This link joins a walking robot's right hip to its thigh and holds the servo that turns the thigh. Heights are below the hip axis; sideways sizes are from the joint's middle.

Hip: a 25 mm horn, face 23.25 mm inboard, four M2.5 threads on a 14 mm circle; opposite, a 3 x 7 x 3 mm bearing starting 22.75 mm outboard. The hip servo's holder between them sweeps 30 mm round the axis. Thigh: two 30 x 37 x 4 mm bearings on the vertical axis, lower faces at 91.3 and 111.3 mm, held by a snap ring for a 29 x 1.6 mm groove. The thigh's top turns at 86.3 mm.

Yaw servo: 24.7 x 45.2 x 35 mm, output down, face at 81.4 mm, axis 10.1 mm from its rear end. Its 25 mm horn goes on from below. Four 2 mm screws hold it by its top, 8.3 and 32.7 mm in front of its axis and 10.2 mm to either side; its plug goes in there too, 15.5 mm in front and 5.6 mm inboard. Its lead and three that pass on down the leg are tied to this link.

Loads: 2.7 N m stall at either servo, 1.4 N m bending at the bearings, 5 N hanging leg. Fifty a year.

Bending must reach the bearings without touching the yaw servo's spline, so fork, servo holder and bearing tube are one piece. I print it in ABS on its back: no layer seam then runs through the fork's corners, and the tube's layers run along it.

The cheeks are 4.5 mm thick and 45.5 mm apart, with a groove for the horn and a reamed bearing seat. The yaw servo slides in from behind, tail first, and its case screws come down through the holder's roof, the rear two through the fork's base as well.

The tube is bored 25.6 mm, so that the 25 mm horn passes. Between the seats it is 29.6 mm outside. The hip servo's stall bends it too, so at most 1.4 + 2.7 = 4.1 N m makes 4100 / 1122 mm³ = 3.7 MPa, which is little for ABS. Printing isn't true enough for bearings, so the 30.05 mm seats and the ring's groove are milled. A 32 mm shoulder above the upper bearing takes the standing weight; the snap ring under the lower one holds the lifted leg.

The part in CadQuery (millimetres):

```python
"""Right hip fork."""

import math
import cadquery as cq

X, Y, Z = cq.Vector(1, 0, 0), cq.Vector(0, 1, 0), cq.Vector(0, 0, 1)
FIT = 0.2
LEAD_IN = 0.5
M2 = (2.4, 4.5)
M2_5 = (2.7, 5.2)
M2_5_FITTED = (2.55, M2_5[1])  # drilled in a jig: the horn screws' shanks carry the torque when the plastic under their heads has set
WALL = 2.4
SKIN = 1.6
BRACE, BRACE_R = 4, 1.5  # the crossed bars in a link's windows, and the corners between them
WINDOW_R = 3  # the corners of a plain window
ZIP_W, ZIP_T, ZIP_HEAD, ZIP_ROOM = 2.5, 1, (3.6, 4.7, 5), 5.4  # cable tie 2.5 x 100, and the room for its head
ZIP_BAR = (2.4, 4.6)
LEAD_D = 1.5  # a bus lead is flat: three cores of 22 AWG
SERVO_L = 45.2
SERVO_W = 24.7
SERVO_H = 35
SERVO_NOSE = 10.1
SERVO_TAIL = SERVO_L - SERVO_NOSE
CASE_SCREWS = [(y, z) for z in (8.3, 32.7) for y in (-10.2, 10.2)]  # in the servo's back
CASE_GRIP = 1.4
SPLINE_D = 5.9
SPLINE_OUT = 4.3
HORN_D = 25
HORN_PCD = 14
HORN_GRIP = 2.6
HORN_EYE = 7.4
SOCKET_Y = 5.6
SLOT_W = 22.4
SLOT_Z = (11.5, 27.5)
BEARING_D = 7
BEARING_W = 3
BEARING_LIP = 6.4
IDLER_CHAMFER = 0.3
BEARING_SEAT = BEARING_D - 0.03  # the tightest stock reamer; the axle clamps the inner ring to the post, so the fit only locates the bearing
HOLDER_W = 30.7
HOLDER_WALL = 2.8
FORK_IN, FORK_OUT, FORK_TOP, FORK_REACH, FORK_BASE, FORK_R = 45.5, 54.5, 21, 45.2, 4.5, 1
FORK_DEPTH = 50  # front to back
FORK_RIM, FORK_HUB, IDLER_HUB = 4, 14.5, 7.5  # the cheeks are hollowed on the inside, between this rim and these hubs
CHEEK_NOTCH = 8  # floor of the notch that uncovers the hip servo's plug in the idler's cheek
HORN_SEAT = 0.5  # the horn slides home in a groove of this depth
HORN_FACE = FORK_IN / 2 + HORN_SEAT
THIGH_TOP = 90.5
YAW_FACE, YAW_BOTTOM, YAW_TOP = 81.4, 84.4, 44.4  # the servo's face and the holder's two ends, below the hip axis
YAW_NOTCH, YAW_SLIT = (8, 65.5, 79.2), (18, 81.3, 82.4)  # width, from, to
YAW_PANEL, YAW_VENT = ((-27.5, 20), (-77, -50)), ((-25, -13), (-73, -54))  # the holder's sides are thinned, and open only beside the motor
THIGH_BEARING, THIGH_BEARINGS_Z = (30, 37, 4), (-0.8, -20.8)  # bore, outside, width; their lower faces
THIGH_SEATS = (THIGH_BEARING[0] + 0.05, THIGH_BEARING[1] - 0.08)  # both are machined, and press
THIGH_SHOULDERS = (32, 35)  # on the tube above the upper inner ring; in the cap between the outer rings
PIVOT_D, PIVOT_BORE, PIVOT_END = 29.6, 25.6, -24.5  # the tube between its seats; the horn goes in through it
SNAP_GROOVE = (29, 1.6)
FORK_TIES = (-6.5, 18.5)  # on the hip fork's base: across, for the leads that pass on; back, for the yaw servo's


def span(size, centre=0):
    return centre - size / 2, centre + size / 2


def wider(ends, by):
    return ends[0] - by, ends[1] + by


def block(xs, ys, zs):
    """A cuboid between two values on each axis."""
    return cq.Workplane("XY", origin=(min(xs), min(ys), min(zs))).box(
        *(abs(b - a) for a, b in (xs, ys, zs)), centered=False
    )


def disc(x, d, length):
    """A cylinder on the hip axis, from x onward."""
    return cq.Workplane("YZ", origin=(x, 0, 0)).circle(d / 2).extrude(length)


def braced_window(start, area, depth):
    """A window with two crossed bars, from x = start onward."""
    (left, right), (low, high) = area
    window = block((start, start + depth), *area)
    for way in (-1, 1):
        bar = (
            cq.Workplane("YZ", origin=(start, (left + right) / 2, (low + high) / 2))
            .transformed(rotate=(0, 0, way * math.degrees(math.atan2(high - low, right - left))))
            .rect(right - left + high - low, BRACE)
            .extrude(depth)
        )
        window = window.cut(bar)
    return window.edges("|X").fillet(BRACE_R)


ZIP_X = (LEAD_D / 2, LEAD_D / 2 + ZIP_BAR[0])


def zip_frame(origin, along, toward):
    """A cable tie's frame: origin amid the leads, Y along them, X toward the bar that they are tied to."""
    return cq.Location(cq.Plane(origin=origin, xDir=toward, normal=toward.cross(along)))


def zip_eye(body, frame):
    """The bar lies in a wall between two slots, with room behind it for the tie's head."""
    across, along = span(ZIP_BAR[1] + 2 * (ZIP_T + 1)), span(ZIP_ROOM)
    slots = block((-ZIP_X[0] - ZIP_T, ZIP_X[1]), span(ZIP_W + 1), across)
    bar = block(ZIP_X, along, span(ZIP_BAR[1]))
    head = block((ZIP_X[1], ZIP_X[1] + ZIP_HEAD[0] + FIT), along, across)
    return (
        body.cut(slots.val().moved(frame))
        .union(cq.Workplane(obj=bar.val().moved(frame)))
        .cut(head.val().moved(frame))
    )


def cheek_holes(body):
    """A fork's seats: a groove and four screws for the horn, and the idler's bearing opposite."""
    screws = cq.Workplane("YZ", origin=(HORN_FACE, 0, 0)).polarArray(HORN_PCD / 2, 45, 360, 4)
    heads = cq.Workplane("YZ", origin=(HORN_FACE + HORN_GRIP, 0, 0)).polarArray(HORN_PCD / 2, 45, 360, 4)
    lead_in = cq.Solid.makeCone(
        BEARING_SEAT / 2 + IDLER_CHAMFER, BEARING_SEAT / 2, IDLER_CHAMFER, cq.Vector(-FORK_IN / 2, 0, 0), -X
    )
    return (
        body.cut(disc(FORK_IN / 2, HORN_D + 2 * FIT, HORN_SEAT))
        .cut(block((FORK_IN / 2, HORN_FACE), span(HORN_D + 2 * FIT), (0, FORK_TOP)))
        .cut(disc(FORK_IN / 2, HORN_EYE, FORK_BASE))
        .cut(screws.circle(M2_5_FITTED[0] / 2).extrude(HORN_GRIP))
        .cut(heads.circle(M2_5_FITTED[1] / 2).extrude(HORN_GRIP))
        .cut(disc(-FORK_IN / 2, BEARING_SEAT, -BEARING_W))
        .cut(lead_in)
        .cut(disc(-FORK_IN / 2, BEARING_LIP, -FORK_BASE))
    )


def fork(ys, notch):
    """A U that opens upward, with filleted corners and a lead-in at the cheeks' tips."""
    inside, outside, floor = FORK_IN / 2, FORK_OUT / 2, FORK_BASE - FORK_REACH
    body = (
        cq.Workplane("XZ", origin=(0, ys[1], 0))
        .polyline([
            (-outside, -FORK_REACH), (outside, -FORK_REACH), (outside, FORK_TOP),
            (inside + LEAD_IN, FORK_TOP), (inside, FORK_TOP - LEAD_IN), (inside, floor),
            (-inside, floor), (-inside, FORK_TOP - LEAD_IN), (-inside - LEAD_IN, FORK_TOP),
            (-outside, FORK_TOP),
        ])
        .close()
        .extrude(ys[1] - ys[0])
        .edges("|Y")
        .edges(cq.selectors.BoxSelector((-outside, -1, floor - 1), (outside, 1, floor + 1)))
        .fillet(FORK_R)
    )

    rim, low, depth = wider(ys, -FORK_RIM), floor + FORK_RIM, outside - SKIN
    hub = (
        cq.Workplane("YZ", origin=(0, 0, FORK_TOP))
        .slot2D(2 * FORK_TOP + 2 * FORK_HUB - FIT, 2 * FORK_HUB - FIT, 90)
        .extrude(depth)
    )
    horn_side = block((0, depth), rim, (low, FORK_TOP - FORK_RIM)).edges("|X").fillet(2).cut(hub)

    high = CHEEK_NOTCH - FORK_RIM
    idler_side = (
        block((-depth, 0), rim, (low, high))
        .edges("|X")
        .fillet(2)
        .cut(disc(0, 2 * IDLER_HUB, -depth))
        .edges("|X")
        .edges(cq.selectors.BoxSelector((-depth, -IDLER_HUB, high - 0.5), (0, IDLER_HUB, high + 0.5)))
        .fillet(FORK_R)
    )
    body = body.cut(horn_side).cut(idler_side)

    for start, top in ((inside, -FORK_HUB), (-outside, -IDLER_HUB - 1)):  # windows under the hubs
        body = body.cut(braced_window(start, (rim, (low, top)), FORK_BASE))

    opening = (
        cq.Workplane("XZ", origin=(0, notch[1], 0))
        .polyline([
            (-outside, CHEEK_NOTCH), (-inside - LEAD_IN, CHEEK_NOTCH), (-inside, CHEEK_NOTCH - LEAD_IN),
            (-inside, FORK_TOP), (-outside, FORK_TOP),
        ])
        .close()
        .extrude(notch[1] - notch[0])
    )
    return cheek_holes(body.cut(opening))


YAW_LEAD = (SOCKET_Y, FORK_TIES[1], FORK_BASE - FORK_REACH + LEAD_D / 2)  # where the lead is tied, in the hip fork
YAW_ZIP = zip_frame(YAW_LEAD, Y, -Z)
FORK_LEAD = (FORK_TIES[0], FORK_DEPTH / 2 + LEAD_D / 2, FORK_BASE - FORK_REACH - ZIP_BAR[1] / 2)  # along the rear edge of the hip fork's base
FORK_ZIP = zip_frame(FORK_LEAD, -X, -Y)
SNAP_Z = THIGH_BEARINGS_Z[1] - SNAP_GROOVE[1]  # the groove's lower flank


def make_right_hip_fork():
    """Origin on the hip axis. The yaw servo slides in from behind, tail first; the tube under it is the thigh's axle."""
    front, back = -SERVO_TAIL - FIT - HOLDER_WALL, FORK_DEPTH / 2
    inner, room = span(SERVO_W + 2 * FIT), (-YAW_FACE - FIT, SERVO_H - YAW_FACE)
    side = HOLDER_W / 2

    hip = fork(span(FORK_DEPTH), notch=(FORK_RIM - back, back))
    hip = hip.union(block(span(HOLDER_W), (front, back), (-YAW_BOTTOM, -YAW_TOP)))

    seat, waist, shoulder, groove = THIGH_SEATS[0] / 2, PIVOT_D / 2, THIGH_SHOULDERS[0] / 2, SNAP_GROOVE[0] / 2
    (upper, lower), width, root = THIGH_BEARINGS_Z, THIGH_BEARING[2], THIGH_TOP - YAW_BOTTOM
    pivot = (
        cq.Workplane("XZ", origin=(0, 0, -THIGH_TOP))
        .polyline([
            (0, PIVOT_END), (seat - LEAD_IN, PIVOT_END), (seat, PIVOT_END + LEAD_IN), (seat, SNAP_Z), (groove, SNAP_Z), (groove, lower),
            (seat, lower), (seat, lower + width), (waist, lower + width + 1), (waist, upper - 1), (seat, upper), (seat, upper + width),
            (shoulder, upper + width), (shoulder, root), (0, root),
        ])
        .close()
        .revolve(360, (0, 0), (0, 1))
    )
    hip = hip.union(pivot)

    hip = hip.cut(block(inner, (-SERVO_TAIL - FIT, back), room))
    mouth = (
        cq.Workplane("XZ", origin=(0, back - LEAD_IN, sum(room) / 2))
        .rect(inner[1] - inner[0], room[1] - room[0])
        .workplane(offset=-LEAD_IN)
        .rect(inner[1] - inner[0] + 2 * LEAD_IN, room[1] - room[0] + 2 * LEAD_IN)
        .loft()
    )
    hip = hip.cut(mouth)

    end = PIVOT_END - THIGH_TOP
    bore = cq.Workplane("XY", origin=(0, 0, end)).circle(PIVOT_BORE / 2).extrude(room[0] - end)
    bore_lead_in = cq.Solid.makeCone(
        PIVOT_BORE / 2 + IDLER_CHAMFER, PIVOT_BORE / 2, IDLER_CHAMFER, cq.Vector(0, 0, end), Z
    )
    hip = hip.cut(bore).cut(bore_lead_in)
    hip = hip.cut(block(span(SPLINE_D + 1), (0, back), (-YAW_FACE - SPLINE_OUT - LEAD_IN, room[0])))  # the spline's way in

    case_screws = [(y, -z) for y, z in CASE_SCREWS]
    shanks = cq.Workplane("XY", origin=(0, 0, room[1])).pushPoints(case_screws).circle(M2[0] / 2).extrude(CASE_GRIP)
    heads = (
        cq.Workplane("XY", origin=(0, 0, room[1] + CASE_GRIP))
        .pushPoints(case_screws)
        .circle(M2[1] / 2)
        .extrude(2 * FORK_BASE)
    )
    hip = hip.cut(shanks).cut(heads)
    hip = hip.cut(block(span(SLOT_W), (WALL - back, -SLOT_Z[0]), (room[1], room[1] + 2 * FORK_BASE)))

    for way in (-1, 1):
        panel = block(sorted((way * side, way * (side + SKIN - HOLDER_WALL))), *YAW_PANEL)
        hip = hip.cut(panel.edges("|X").fillet(WINDOW_R))
    hip = hip.cut(block((-side, side), *YAW_VENT).edges("|X").fillet(WINDOW_R))

    hip = zip_eye(hip, YAW_ZIP)
    hip = zip_eye(hip, FORK_ZIP)
    hip = hip.cut(block((side - YAW_NOTCH[0], side), (front, front + YAW_NOTCH[0]), (-YAW_NOTCH[2], -YAW_NOTCH[1])))
    hip = hip.cut(block((-side, YAW_SLIT[0] - side), (front, front + 1), (-YAW_SLIT[2], -YAW_SLIT[1])))
    return hip


result = make_right_hip_fork()
```
